This part covers a cleaning robot's right wheel and carries its swinging arm; sizes are x forward and y outward from the robot's centre, z up from the floor. It stands on the chassis floor at z 14.5, on 2.4 mm dowels at (−40.8, 112) and (80.8, 140), over screw holes at (−41.5, 141), (−12, 153.3) and (81.5, 125), under a deck at z 72.3. The arm turns 25 degrees down on a 4 mm pin at x 62, z 22, between y 85.8 and 149.3, and needs stops for its end (16.5 mm radius about x 0, z 34) and its horn (3.7 mm radius at x 56, z 65, y 126 to 128); a 68 mm tyre fills y 105 to 125, the arm's motor, 26 mm across at x 60.3, z 44.6, reaches in to y 89, an 11 N spring pulls from x −27.7, y 135, z 65, a lift switch hangs at (25, 141.8, 61) and its lead leaves inboard, plug first, at x −28, z 63, six 1.4 mm motor leads leave in front, plug first, and need holding, each tyre bears 19 N, and 60,000 are made yearly.

It is a cover, a bearing bracket and a set of stops in one, which suits an ABS moulding: an open-bottomed box with 2 mm walls. The roof's underside is at z 69, 1 mm above the tyre, and its top at z 71 clears the deck. The inner wall steps in from y 101 to 83.5 at the front, to take the arm's long pivot tube and its motor.

A rib under the roof meets the arm almost right above the axle, so the wheel's load goes straight up. The rib's front end stops the horn when the arm has dropped.

The pin slips through 4.02 mm in the inner wall and is gripped by 3.94 mm in the outer one. One dowel has a round hole and the other a slot 0.8 mm longer, so moulding shrinkage can't jam them.

A hook under the roof anchors the spring. In the front wall, a window for the motor's plug runs into a 1.2 mm slit that pinches the leads.

The part in CadQuery (millimetres):

```python
"""Right wheel housing. It is drawn as the left one, with y outward, and mirrored at the end: in the result, outward is -y."""

import math
import cadquery as cq

THIN = 2.0
DRAFT = 0.6
COVE, ROOT = 1.1, 0.6  # fillets where walls meet, and at the roots of ribs and bosses
SHUT = 3  # the angle at which steel shuts on steel
BOSS = 6.4
PILOT = 2.3
SMALL_BOSS = 5.0
SMALL_PILOT = 1.7
FLOOR = 14.5
WHEEL_D = 68
AXLE = (0, WHEEL_D / 2)
PIVOT, HORN, ARM_SWING = (62, 22), (56, 65), 25
ARM_Y = 126
HOUSING_TOP, HOUSING_SCREWS = 71, [(-41.5, 141), (-12, 153.3), (81.5, 125)]
HOUSING_DOWELS, DOWEL_HOLE, DOWEL_SLOT = [(-40.8, 112), (80.8, 140)], 2.45, 0.8  # the rear one stands in a hole, the front one in a slot that is so much longer
LEAD_WINDOW, LEAD_Y, LEAD_Z = (88.5, 98.5, 8), 104, 62  # the window for the motor's plug, from y, to y and high; and where the housing's front wall holds the lead
LEAD_SLIT, LEAD_SLIT_END = 1.2, LEAD_Y + 4.5  # it pinches the lead's six cores of 1.4, side by side
WHEEL_SPRING = dict(wire=0.7, outer=7, active_coils=42, free_length=39.5, fitted_length=81.6, initial_tension=1.5)  # 8.4 N at the tyre, less than the 19 N that it bears, so that the arm stays on its upper stop; 4.6 N when dropped
WHEEL_SPRING_Y = 135
LIFT_SWITCH = (25, 141.8, 61)


def outline(workplane, *corners):
    """Draws a right-angled outline; the third number rounds that corner."""
    points = [cq.Vector(x, y) for x, y, r in corners]
    arcs = []
    for before, p, after, (_, _, r) in zip(points[-1:] + points[:-1], points, points[1:] + points[:1], corners):
        u, v = (before - p).normalized() * r, (after - p).normalized() * r
        arcs.append([(q.x, q.y) for q in (p + u, p + (u + v) * (1 - math.sqrt(0.5)), p + v)])
    workplane = workplane.moveTo(*arcs[-1][2])
    for start, middle, end in arcs:
        workplane = workplane.lineTo(*start).threePointArc(middle, end)
    return workplane.close()


def block(x0, x1, y0, y1, z0, z1, draft=0):
    """A rectangle at z0, extruded to z1; it narrows toward z1 by the draft."""
    base = cq.Workplane("XY", origin=((x0 + x1) / 2, (y0 + y1) / 2, z0))
    return base.rect(x1 - x0, y1 - y0).extrude(z1 - z0, taper=draft)


def posts(places, d, z0, z1):
    high = abs(z1 - z0)
    top = d / 2 - high * math.tan(math.radians(DRAFT))
    post = cq.Solid.makeCone(d / 2, top, high, cq.Vector(0, 0, z0), cq.Vector(0, 0, math.copysign(1, z1 - z0)))
    return cq.Workplane("XY").pushPoints([p[:2] for p in places]).eachpoint(lambda loc: post.moved(loc))


def pilots(places, mouth, bottom, d=PILOT):
    """Screw holes with a lead-in at their mouth."""
    hole = (
        cq.Workplane("XZ")
        .polyline([(0, mouth), (d / 2 + 0.3, mouth), (d / 2, mouth + 0.4), (d / 2, bottom), (0, bottom)])
        .close()
        .revolve(360, (0, 0, 0), (0, 1, 0))
        .val()
    )
    return cq.Workplane("XY").pushPoints([p[:2] for p in places]).eachpoint(lambda loc: hole.moved(loc))


ARM_END = 16.5


def housing_body(inset, top, r):
    """The housing's outline from the floor to its top, which is rounded."""
    x0, x1, x2, y0, y1, y2, corner = -39 + inset, 30 + inset, 79 - inset, 83.5 + inset, 101 + inset, 151.6 - inset, 5 - inset
    return (
        outline(
            cq.Workplane("XY", origin=(0, 0, FLOOR)),
            (x0, y1, corner), (x1, y1, 1 + inset), (x1, y0, corner), (x2, y0, corner), (x2, y2, corner + 1), (x0, y2, corner),
        )
        .extrude(top - FLOOR, taper=DRAFT)
        .faces(">Z").edges().fillet(r)
    )


def swung(x, z):
    """Where a point of the wheel arm lies when the wheel has dropped."""
    dx, dz = x - PIVOT[0], z - PIVOT[1]
    r, angle = math.hypot(dx, dz), math.atan2(dz, dx) + math.radians(ARM_SWING)
    return PIVOT[0] + r * math.cos(angle), PIVOT[1] + r * math.sin(angle)


SPRING_ANCHOR = HORN[0] - 2.1 - WHEEL_SPRING["fitted_length"]


def anchor_window():
    """The wedge of steel that forms the barb of the spring's hook from above."""
    wedge = block(SPRING_ANCHOR - 6, SPRING_ANCHOR, WHEEL_SPRING_Y - 2.2, WHEEL_SPRING_Y + 2.2, HOUSING_TOP, HORN[1] - 3, SHUT)
    return wedge.intersect(block(-50, SPRING_ANCHOR - 3.3, 100, 150, 0, HOUSING_TOP))


def lead_window():
    """The window for the motor's plug, and the slit that its lead is pressed into from there, past a rounded mouth."""
    inboard, outboard, high = LEAD_WINDOW
    upper = [(inboard, high / 2, 1.5), (outboard, high / 2, 1.5), (outboard, LEAD_SLIT / 2, 1), (LEAD_SLIT_END, LEAD_SLIT / 2, 0.5)]
    corners = [(y, LEAD_Z - z, r) for y, z, r in upper] + [(y, LEAD_Z + z, r) for y, z, r in upper[::-1]]
    return outline(cq.Workplane("YZ", origin=(76, 0, 0)), *corners).extrude(14)


def pivot_seat(d, y0, y1):
    return cq.Workplane("XZ", origin=(PIVOT[0], y0, PIVOT[1])).circle(d / 2).extrude(y0 - y1)


roof, stop, (rear, front) = HOUSING_TOP - THIN, swung(*HORN), HOUSING_DOWELS


def slot(wide):
    """The front dowel's slot; it points at the other dowel."""
    angle = math.degrees(math.atan2(front[1] - rear[1], front[0] - rear[0]))
    return cq.Workplane("XY", origin=(*front, FLOOR)).slot2D(wide + DOWEL_SLOT, wide, angle)


housing = (
    housing_body(0, HOUSING_TOP, COVE + THIN)
    .union(posts(HOUSING_SCREWS, BOSS, FLOOR, FLOOR + 8.5))
    .union(posts([rear], SMALL_BOSS, FLOOR, FLOOR + 2.8))
    .union(slot(SMALL_BOSS).extrude(2.8, taper=DRAFT))
    .cut(housing_body(THIN, roof, COVE))
)

# the rib that stops the arm at both ends, with fillets at its root and in its upright corner
housing = (
    housing
    .union(block(-4, stop[0] - 3.7, ARM_Y + 0.2, ARM_Y + 2, roof, stop[1] - 1.5, DRAFT))
    .union(block(-4, -1.5, ARM_Y + 0.2, ARM_Y + 4.8, roof, AXLE[1] + ARM_END - 0.08, DRAFT))
    .edges(
        cq.selectors.BoxSelector((-5, ARM_Y - 1, roof - 0.1), (stop[0], ARM_Y + 6, roof + 0.1))
        + cq.selectors.BoxSelector((-2, ARM_Y + 1.5, roof - 9), (-1, ARM_Y + 2.5, roof - 3))
    )
    .fillet(ROOT)
)

# the spring's hook, and the lift switch's boss with the rib that squares it
switch_x, switch_y, switch_z = LIFT_SWITCH
housing = (
    housing
    .union(block(SPRING_ANCHOR - 3.4, SPRING_ANCHOR, WHEEL_SPRING_Y - 2.1, WHEEL_SPRING_Y + 2.1, roof, HORN[1] - 5, DRAFT))
    .union(block(SPRING_ANCHOR - 5.4, SPRING_ANCHOR - 1, WHEEL_SPRING_Y - 1.7, WHEEL_SPRING_Y + 1.7, HORN[1] - 5, HORN[1] - 3))
    .union(posts([LIFT_SWITCH], SMALL_BOSS, roof, switch_z))
    .union(block(switch_x - 4, switch_x + 8, switch_y + 2.95, switch_y + 4.6, roof, switch_z - 1.6, DRAFT))
    .union(block(switch_x - 0.8, switch_x + 0.8, switch_y + 2, switch_y + 3.5, roof, switch_z, DRAFT))
)

# the dowels' hole and slot, and the screw holes
housing = (
    housing
    .cut(pilots([rear], FLOOR, FLOOR + 2.8, DOWEL_HOLE))
    .cut(slot(DOWEL_HOLE).extrude(2.8))
    .cut(slot(DOWEL_HOLE + 0.6).extrude(0.6, taper=37))
    .cut(pilots(HOUSING_SCREWS, FLOOR, FLOOR + 8.5))
    .cut(pilots([LIFT_SWITCH], switch_z, roof, SMALL_PILOT))
    .cut(anchor_window())
)

# the pivot pin's seats, and windows that pass the plugs of lift switch and motor
housing = (
    housing
    .cut(pivot_seat(4.02, 70, 87))
    .cut(block(-33, -23, 70, 104.5, 59.5, 66.5).edges("|Y").fillet(1.5))
    .cut(pivot_seat(3.94, 148, 165))
    .cut(lead_window())
)

result = housing.mirror("XZ")
```
